We need the large gear that turns a robot's forearm, at 2 to 1 from its pinion. Peak torque on it is 4,200 Nm, in both directions, in oil.

Let z = 0 be the rear face of a shim ring, 120 × 150 mm, that lies against the spindle's rear bearing. The wheel must press on this ring to hold the bearing, and the ring's thickness is picked so that the spindle's bearings have their preload once the wheel sits on the spindle's end. The hollow spindle ends at z = 4, with a tip of 115.96 mm outside and 68 inside, into which you may drill. A bearing and a seal of 68 mm outside are later pushed into the spindle from behind, through the wheel.

The pinion has 27 teeth of module 5 at 20°, from z = 1 to 53, and its axis is 202.5 mm away, which can be set 0.2 mm nearer or further at assembly. Its reducer begins at z = 57. The drum round the wheel is 168 mm in radius, and other gears begin at z = 68. Yearly need: 150.

Two to one on 27 teeth gives 54, and 5 × (27 + 54) / 2 is the 202.5 mm asked for. The peak tooth force is 4,200 / 0.135 = 31 kN. A face of 48 mm brings that to 130 MPa before the tooth's shape factor, which case-hardened 16MnCr5 carries. The pinion overlaps the face at both ends.

The wheel centres on the spindle by a ground recess of 116 mm, 4 deep. The ring left round it, 150 mm outside, presses on the shim.

Eleven M12 screws on a 95 mm circle hold 11 × 55 kN × 0.15 × 47.5 mm = 4,310 Nm by friction. That is only 3% over the peak, so tightening must be controlled. Screws of class 12.9 bear about 70 kN each, which holds 5,490 Nm, and should be tightened to that. Both joint faces must be wiped free of oil first: at a friction of 0.1 even these screws hold only 3,660 Nm, and the wheel would slip at the peak. The twelfth place has a reamed 12 mm hole for a pin that sets the angle.

The bore of 72 lets the 68 mm bearing and seal pass. Behind the 18 mm web the wheel is hollowed to 224 mm, which saves weight and houses the screw heads.

The part in build123d (millimetres):

```python
"""Roll wheel."""

import math
from functools import cache
from typing import NamedTuple
from build123d import *

PITCH = {4: 0.7, 6: 1, 8: 1.25, 10: 1.5, 12: 1.75, 16: 2}
TAP_DRILL = {4: 3.3, 6: 5, 8: 6.8, 10: 8.5, 12: 10.2, 16: 14}
CLEARANCE = {4: 4.5, 6: 6.6, 8: 9, 10: 11, 12: 13.5, 16: 17.5}
HEAD = {4: 7, 6: 10, 8: 13, 10: 16, 12: 18, 16: 24}
COUNTERBORE = {4: 8, 6: 11, 8: 15, 10: 18, 12: 20, 16: 26}
HEX_KEY = {4: 3, 6: 5, 8: 6, 10: 8, 12: 10, 16: 14}
SPOT_STOCK = 2  # on the seat of a screw's head in a cored pocket
DOWEL = (12, 30)


def polar(radius, angle):
    return radius * math.cos(math.radians(angle)), radius * math.sin(math.radians(angle))


def circle(pcd, count, first=0):
    return tuple(polar(pcd / 2, first + 360 * k / count) for k in range(count))


def up(z, x=0, y=0):
    return Plane((x, y, z), (1, 0, 0), (0, 0, 1))


def outline(points, at=Plane.XY):
    """A face through points (x, y); a third value rounds that corner."""
    if sum(a[0] * b[1] - b[0] * a[1] for a, b in zip(points, [*points[1:], points[0]])) < 0:
        points = points[::-1]
    edges, ends = [], []
    for before, p, after in zip([points[-1], *points], points, [*points[1:], points[0]]):
        tip = Vector(p[:2])
        a, b = (Vector(before[:2]) - tip).normalized(), (Vector(after[:2]) - tip).normalized()
        half, r = math.radians(a.get_angle(b)) / 2, p[2] if len(p) > 2 else 0
        ends.append((tip + a * r / math.tan(half), tip + (a + b).normalized() * (r / math.sin(half) - r), tip + b * r / math.tan(half)) if r else (tip,))
    for this, following in zip(ends, [*ends[1:], ends[0]]):
        if len(this) > 1:
            edges.append(Edge.make_three_point_arc(*this))
        if (this[-1] - following[0]).length > 1e-6:
            edges.append(Edge.make_line(this[-1], following[0]))
    return at * Face(Wire(edges))


def turned(profile, at=Plane.XY):
    """The solid that the profile (radius, z) sweeps about the plane's normal."""
    return at * Solid.revolve(outline(profile, Plane.XZ), 360, Axis.Z)


def rod(d, z0, z1, at=Plane.XY):
    return Solid.make_cylinder(d / 2, z1 - z0, at.offset(z0))


def eased(profile, size=0.5):
    """A turned profile with a lead-in chamfer on each outside corner; a third value sets that corner's own."""
    way = sum(a[0] * b[1] - b[0] * a[1] for a, b in zip(profile, [*profile[1:], profile[0]]))
    points = []
    for before, p, after in zip([profile[-1], *profile], profile, [*profile[1:], profile[0]]):
        tip, c = Vector(p[:2]), p[2] if len(p) > 2 else size
        a, b = (Vector(before[:2]) - tip).normalized(), (Vector(after[:2]) - tip).normalized()
        if c and p[0] and abs(a.dot(b)) < 0.1 and b.cross(a).Z * way > 0:
            points += [(round(q.X, 4), round(q.Y, 4)) for q in (tip + a * c, tip + b * c)]
        else:
            points.append(p[:2])
    return points


def stepped(*steps, start=0):
    """One side of a turned profile from its steps (diameter, z where it ends)."""
    points = []
    for d, z in steps:
        points += [(d / 2, start), (d / 2, z)]
        start = z
    return points


def lathed(outside, inside=None, size=0.5):
    """The closed, chamfered profile of a turned piece; both sides are given with z rising."""
    return eased(outside + (inside or [(0, outside[0][1]), (0, outside[-1][1])])[::-1], size)


class Holes(NamedTuple):
    """Holes into the plane. thread: depth that is tapped at d; sink: counterbore (diameter, depth); over: metal above the plane; fine: the pitch, if it isn't coarse; back: spot face at the far end (diameter, depth of its seat)."""

    what: str
    at: Plane
    spots: tuple
    d: float
    depth: float
    thread: float = 0
    sink: tuple = (0, 0)
    through: bool = False
    reamed: bool = False
    over: float = 0
    fine: float = 0
    back: tuple = ()

    @property
    def pitch(self):
        return self.fine or PITCH[self.d]

    @property
    def tap_drill(self):
        return self.d - self.fine if self.fine else TAP_DRILL[self.d]

    def places(self):
        return [self.at.location * Pos(x, y) for x, y in self.spots]

    def tools(self):
        r = (self.tap_drill if self.thread and not self.through else self.d) / 2
        wide, deep = (self.d, self.thread) if self.thread and not self.through else self.sink
        mouth = [(wide / 2, self.over), (wide / 2, -deep), (r, -deep)] if deep else [(r, self.over)]
        end = [(r, -self.back[1]), (self.back[0] / 2, -self.back[1]), (self.back[0] / 2, -self.depth)] if self.back else [(r, -self.depth)]
        tool = turned([(0, self.over), *mouth, *end, (0, -self.depth - (0 if self.through else 0.6 * r))])
        return [place * tool for place in self.places()]


class Bolts(NamedTuple):
    """A set of socket cap screws. Planes given to it are the joint face, with z toward the heads."""

    size: int
    length: int
    grip: float
    spots: tuple
    sink: float = 0

    def clear(self, what, at, start=0, over=0):
        top = self.grip + self.sink
        return Holes(what, at.offset(top), self.spots, CLEARANCE[self.size], top - start, sink=(COUNTERBORE[self.size], self.sink), through=True, over=over)

    def pockets(self, at, over):
        """Cored room for heads under a flange."""
        return [rod(COUNTERBORE[self.size] + 2, self.grip + SPOT_STOCK, self.grip + self.sink + over, Plane(at.location * Pos(x, y))) for x, y in self.spots]

    def plain(self, what, at):
        """The holes from the joint face into those pockets, each with a seat that is spot-faced from behind."""
        return Holes(what, Plane(at.origin, at.x_dir, -at.z_dir), tuple((x, -y) for x, y in self.spots), CLEARANCE[self.size], self.grip + SPOT_STOCK + 1, through=True, back=(COUNTERBORE[self.size], self.grip))

    def tapped(self, what, at, through=0):
        thread = through or math.ceil(self.length - self.grip + 2 * PITCH[self.size])
        return Holes(what, at, self.spots, self.size, through or math.ceil(thread + 2.5 * PITCH[self.size]), thread, through=bool(through))

    def screws(self, frame):
        return [frame * Pos(x, y, self.grip) * make_cap_screw(self.size, self.length) for x, y in self.spots]


def machine(*features):
    """Cuts seats and holes from the piece that is being built."""
    if features:
        add([tool for feature in features for tool in feature.tools()], mode=Mode.SUBTRACT, clean=False)


class Gear(NamedTuple):
    module: float
    teeth: int
    face: float
    bore: float = 0
    length: float = 0
    close: bool = False  # it runs behind a reducer, at a centre distance that is set

    @property
    def r(self):
        return self.module * self.teeth / 2

    @property
    def tip(self):
        return self.r + self.module

    @property
    def backlash(self):
        return 0.01 if self.close else 0.05 * self.module  # the maker grinds the close ones after hardening


def half_tooth(module, teeth, radius, backlash):
    """Half the angle that a 20 degree involute tooth spans at this radius."""
    pressure = math.radians(20)
    roll = math.acos(min(module * teeth / 2 * math.cos(pressure) / radius, 1))
    return (math.pi / 2 - backlash / module) / teeth + math.tan(pressure) - pressure - math.tan(roll) + roll


def root_fillet(gear):
    """(radius, degrees from the tooth's middle) along the curve that the hob's rounded tip leaves."""
    tip, lean = 0.2 * gear.module, math.tan(math.radians(20))
    depth = 1.25 * gear.module - tip
    aside = (math.pi / 4 + 1.25 * lean) * gear.module - gear.backlash / 2 + tip * math.tan(math.radians(35))
    points = []
    for rolled in (depth / lean * t for t in (0, 0.12, 0.3, 0.55, 1)):
        reach = 1 + tip / math.hypot(rolled, depth)
        x, y = rolled * reach, gear.r - depth * reach
        points.append((math.hypot(x, y), math.degrees((aside + rolled) / gear.r - math.atan2(x, y))))
    return points


def toothed(gear, inner=False):
    """The outline of a spur gear with a tooth on +x; inner: the opening of a ring gear, which has a gap there."""
    m, z = gear.module, gear.teeth
    root = [] if inner else root_fillet(gear)
    start, high = (gear.r - 0.85 * m, gear.r + 1.25 * m) if inner else (root.pop()[0], gear.tip)
    radii = [start + (high - start) * t for t in (0.1 * bool(root), 0.3, 0.6, 1)]
    flank = root + [(r, math.degrees(half_tooth(m, z, r, -gear.backlash if inner else gear.backlash))) for r in radii]
    edges = []
    for k in range(z):
        at = lambda r, a: polar(r, a + 360 * k / z)
        (low, foot), top = flank[0], flank[-1][1]
        edges += [Edge.make_spline([at(r, -a) for r, a in flank]), Edge.make_three_point_arc(at(high, -top), at(high, 0), at(high, top)), Edge.make_spline([at(r, a) for r, a in flank[::-1]])]
        edges.append(Edge.make_three_point_arc(at(low, foot), at(low, 180 / z), at(low, 360 / z - foot)))
    return Face(Wire(edges))


@cache
def make_cap_screw(size, length):
    with BuildPart() as screw:
        add(turned([(0, -length), (size / 2 - 0.6, -length), (size / 2, 0.6 - length), (size / 2, 0), (HEAD[size] / 2, 0), (HEAD[size] / 2, 0.9 * size), (HEAD[size] / 2 - 0.1 * size, size), (0, size)]))
        with BuildSketch(up(size)):
            RegularPolygon(HEX_KEY[size] / 2, 6, major_radius=False)
        extrude(amount=-0.55 * size, mode=Mode.SUBTRACT)
    return screw.part


def cut_teeth(gear, z):
    """Cuts the gaps into the blank that is being built."""
    extrude(up(z) * (Face(Wire.make_circle(gear.tip + 5)) - toothed(gear)).faces()[0], gear.face, dir=(0, 0, 1), mode=Mode.SUBTRACT)


ROLL_WHEEL = Gear(5, 54, 48, close=True)
WHEEL_BOLTS, WHEEL_DOWELS = Bolts(12, 40, 18, circle(95, 12)[1:]), circle(95, 1)
WHEEL_PILOT_D, WHEEL_PILOT = 116, 4
ROLL_WHEEL_PROFILE = lathed([(75, 0), (75, 4), (ROLL_WHEEL.tip, 4), (ROLL_WHEEL.tip, 4 + ROLL_WHEEL.face)], stepped((WHEEL_PILOT_D, WHEEL_PILOT), (72, WHEEL_PILOT + WHEEL_BOLTS.grip), (224, 4 + ROLL_WHEEL.face)), 1)
ROLL_WHEEL_HOLES = [WHEEL_BOLTS.clear("spindle", up(WHEEL_PILOT)), Holes("dowels", up(WHEEL_PILOT + WHEEL_BOLTS.grip), WHEEL_DOWELS, DOWEL[0], WHEEL_BOLTS.grip, through=True, reamed=True)]


@cache
def make_roll_wheel():
    with BuildPart() as wheel:
        add(turned(ROLL_WHEEL_PROFILE))
        cut_teeth(ROLL_WHEEL, 4)
        machine(*ROLL_WHEEL_HOLES)
    return wheel.part


result = make_roll_wheel()
```
